At a robot's elbow, nine M8 screws of class 12.9 pull a cast aluminium arm against a reducer. They stand evenly on a 66 mm circle, and each is tightened to about 30 kN. The joint passes up to 610 N m, reversing, by friction alone. The screw heads are 13 mm across and 8 high, and would sink into the casting.

Design something to go between heads and casting. The machined floor is 90 mm across, with a boss of 28 mm in its middle. A cap lies over the screws, its underside 13.3 mm above the floor. The place is dry and closed. 300 robots a year, one elbow each.

Straight on the aluminium, each head would press with 30,000 N on the 69 mm² round a 9 mm hole, or 434 MPa, about twice the casting's yield. The preload would fade, and with it the friction that carries the torque.

One ring replaces nine loose washers, and can't be left half fitted. It is 81 mm outside and 51 inside, which leaves 3 mm of steel beyond each hole and fits the floor with room round the boss. Its underside has about 280 mm² for each screw, so the mean pressure on the casting falls to 106 MPa.

I take S355 sheet, which bears the heads' pressure where mild steel has less in hand. At 3 mm thick, the heads end 11 mm above the floor, 2.3 below the cap. The shape is flat with plain holes, so it is cut by laser, then tumbled to take off burrs that would settle under load, and blackened.

The part in build123d (millimetres):

```python
"""J3 clamp ring."""

import math
from collections import namedtuple
from build123d import *

WAYS = {"+X": (1, 0, 0), "-X": (-1, 0, 0), "+Y": (0, 1, 0), "-Y": (0, -1, 0), "+Z": (0, 0, 1), "-Z": (0, 0, -1)}
Bolts = namedtuple("Bolts", "way level points d length kind", defaults=["ISO4762"])  # level: under the head
Holes = namedtuple("Holes", "way level points d depth kind pitch", defaults=["drill", 0])  # drill, flat, jig, ream or tap
Seat = namedtuple("Seat", "way top floor at d raw fit", defaults=[0, False])  # a round recess, opened from the raw hole
Spigot = namedtuple("Spigot", "way top floor at d raw")  # a round pilot, left standing in a face
Facing = namedtuple("Facing", "way top floor u0 u1 v0 v1 run", defaults=["u"])  # a strip of the face mill
Slanted = namedtuple("Slanted", "place cut")  # a cut that is turned off the axes
BackFace = namedtuple("BackFace", "way level depth at d")  # a screw seat behind a wall, cut through its bore
CLEARANCE = {3: 3.4, 4: 4.5, 5: 5.5, 6: 6.6, 8: 9, 10: 11}
CENTRE = (0, 0)


def sign(way):
    return 1 if way[0] == "+" else -1


def polar(radius, angle, at=CENTRE):
    return at[0] + radius * math.cos(math.radians(angle)), at[1] + radius * math.sin(math.radians(angle))


def ring(count, pcd, start=0, at=CENTRE):
    return [polar(pcd / 2, start + 360 * k / count, at) for k in range(count)]


def box(u0, u1, v0, v1, r):
    return [(u1 - r, v0 + r, r), (u1 - r, v1 - r, r), (u0 + r, v1 - r, r), (u0 + r, v0 + r, r)]


def corners(*points):
    """The outline of a polygon whose corners (u, v) or (u, v, radius) are rounded."""
    if sum(a[0] * b[1] - a[1] * b[0] for a, b in zip(points, points[1:] + points[:1])) < 0:
        points = points[::-1]
    outline = []
    for before, (u, v, *r), after in zip(points[-1:] + points[:-1], points, points[1:] + points[:1]):
        a, b = (Vector(p[0] - u, p[1] - v).normalized() for p in (before, after))
        centre = Vector(u, v) + (a + b) * (r[0] / abs(a.cross(b).Z) if r else 0)
        outline.append((centre.X, centre.Y, math.copysign(r[0], b.cross(a).Z) if r else 0))
    return outline


UPPER_ARM = 600
J3 = (0, UPPER_ARM)  # on the upper arm
HUB_FLOOR = 102
CLAMP_RING_T, J2_OUTPUT_PCD, J3_OUTPUT_PCD = 3, 70, 66  # steel rings spread the screws' load on the aluminium
J2_OUTPUT_SCREWS = Bolts("+Y", HUB_FLOOR + CLAMP_RING_T, ring(12, J2_OUTPUT_PCD, 15), 10, 30)
J3_OUTPUT_SCREWS = Bolts("+Y", HUB_FLOOR + CLAMP_RING_T, ring(9, J3_OUTPUT_PCD, 20, J3), 8, 30)


def spot(way, level, u=0, v=0):
    return {"X": (level, u, v), "Y": (u, level, v), "Z": (u, v, level)}[way[-1]]


def plane(way, level, at=CENTRE):
    return Plane(spot(way, level, *at), (0, 1, 0) if way[1] == "X" else (1, 0, 0), WAYS[way])


def on(way, level, at=CENTRE, turn=0):
    """The place of a piece whose own z points this way."""
    return plane(way, level, at).location * Rot(0, 0, turn)


def local(way, u, v):
    return (u, -v) if way in ("-X", "+Y", "-Z") else (u, v)


def trace(outline):
    """An outline's arcs as (start, middle, end); straight lines join them."""
    normals = [math.degrees(math.atan2(b[1] - a[1], b[0] - a[0]) - math.acos(max(-1, min(1, round((a[2] - b[2]) / math.dist(a[:2], b[:2]), 12)))))
               for a, b in zip(outline, outline[1:] + outline[:1])]
    arcs = []
    for (u, v, r), first, last in zip(outline, normals[-1:] + normals[:-1], normals):
        sweep = (last - first) % 360 if r > 0 else -((first - last) % 360)
        arcs.append([polar(r, first + sweep * f, (u, v)) for f in (0, 0.5, 1)])
    return arcs


def shape(outline, way="+Z", level=0, where=None):
    """A sketch of an outline."""
    with BuildSketch(where or plane(way, level)) as sketch:
        if len(outline) == 1:
            with Locations(local(way, *outline[0][:2])):
                Circle(outline[0][2])
        else:
            arcs = [[local(way, *p) for p in arc] for arc in trace(outline)]
            with BuildLine():
                for arc, following in zip(arcs, arcs[1:] + arcs[:1]):
                    if math.dist(arc[0], arc[2]) > 1e-6:
                        ThreePointArc(*arc)
                    if math.dist(arc[2], following[0]) > 1e-6:
                        Line(arc[2], following[0])
            make_face()
    return sketch.sketch


def slab(axis, start, end, outline, taper=0, edge=0):
    """An outline extruded from one level to another, with draft and a rounded far edge."""
    way = ("+" if end > start else "-") + axis[-1]
    with BuildPart() as part:
        extrude(shape(outline, way, start), abs(end - start), taper=taper)
        if edge:
            fillet(part.faces().sort_by(Axis((0, 0, 0), WAYS[way]))[-1].edges(), edge)
    return part.part


def turned(axis, profile, at=CENTRE):
    """A profile of (radius, level) or (radius, level, corner radius), revolved."""
    across = (0, 1, 0) if axis == "X" else (1, 0, 0)
    origin, along = spot(axis, 0, *at), WAYS["+" + axis]
    with BuildPart() as part:
        revolve(shape(corners(*profile), where=Plane(origin, across, Vector(across).cross(Vector(along)))), Axis(origin, along))
    return part.part


def cutters(cut):
    """The room that one machining feature takes out."""
    if isinstance(cut, Slanted):
        return [cut.place * room for room in cutters(cut.cut)]
    s, axis = sign(cut.way), cut.way[1]
    if isinstance(cut, Holes):
        r, depth = cut.d / 2, cut.depth
        if cut.kind == "tap":
            core = r - cut.pitch / 2
            profile = [(r, -depth), (core, -depth), (core, -depth - 2 * cut.pitch), (0, -depth - 2 * cut.pitch - 0.364 * core)]
        elif cut.kind == "ream":
            profile = [(r, -depth), (r - 0.1, -depth), (r - 0.1, -depth - 1), (0, -depth - 1 - 0.364 * (r - 0.1))]
        else:
            profile = [(r, -depth), (0, -depth - r * {"drill": 0.364, "jig": 0.6, "flat": 0}[cut.kind])]  # points of 140, 118 and 180 degrees
        drill = turned("Z", [(0, 0), (r, 0), *profile])
        return [on(cut.way, cut.level, at) * drill for at in cut.points]
    if isinstance(cut, Seat):
        r, lead = cut.d / 2, 0.5 if cut.fit else 0
        mouth = [(r, cut.top - s * lead), (r + lead, cut.top)] if lead else [(r, cut.top)]
        return [turned(axis, [(0, cut.floor), (r, cut.floor), *mouth, (0, cut.top)], cut.at)]
    if isinstance(cut, Spigot):
        r = cut.d / 2
        return [turned(axis, [(r, cut.floor), (cut.raw / 2, cut.floor), (cut.raw / 2, cut.top), (r - 0.5, cut.top), (r, cut.top - s * 0.5)], cut.at)]
    if isinstance(cut, Facing):
        return [slab(axis, cut.floor, cut.top + s, box(cut.u0, cut.u1, cut.v0, cut.v1, 0))]
    if isinstance(cut, BackFace):
        return [slab(axis, cut.level, cut.level - s * cut.depth, [(*cut.at, cut.d / 2)])]
    return [slab(axis, cut.top, cut.floor, cut.outline, 0, cut.root)]


def machine(cuts):
    """Takes the machining features out of the part that is being built."""
    if cuts:
        add([room for cut in cuts for room in cutters(cut)], mode=Mode.SUBTRACT)


Flat = namedtuple("Flat", "outline windows holes thickness")
J2_CLAMP_RING, J3_CLAMP_RING = (Flat([(0, 0, (pcd + d) / 2 + CLAMP_RING_T)], [[(0, 0, (pcd - d) / 2 - CLAMP_RING_T)]], [(ring(n, pcd, 180 / n), d)], CLAMP_RING_T)
                                for pcd, bolts in ((J2_OUTPUT_PCD, J2_OUTPUT_SCREWS), (J3_OUTPUT_PCD, J3_OUTPUT_SCREWS))
                                for n, d in [(len(bolts.points), CLEARANCE[bolts.d])])
sizes = J3_CLAMP_RING
cuts = ()

with BuildPart() as part:
    extrude(shape(sizes.outline), sizes.thickness)
    for window in sizes.windows:
        extrude(shape(window), sizes.thickness, mode=Mode.SUBTRACT)
    for points, d in sizes.holes:
        with Locations(*points):
            Hole(d / 2)
    machine(cuts)

result = part.part
```
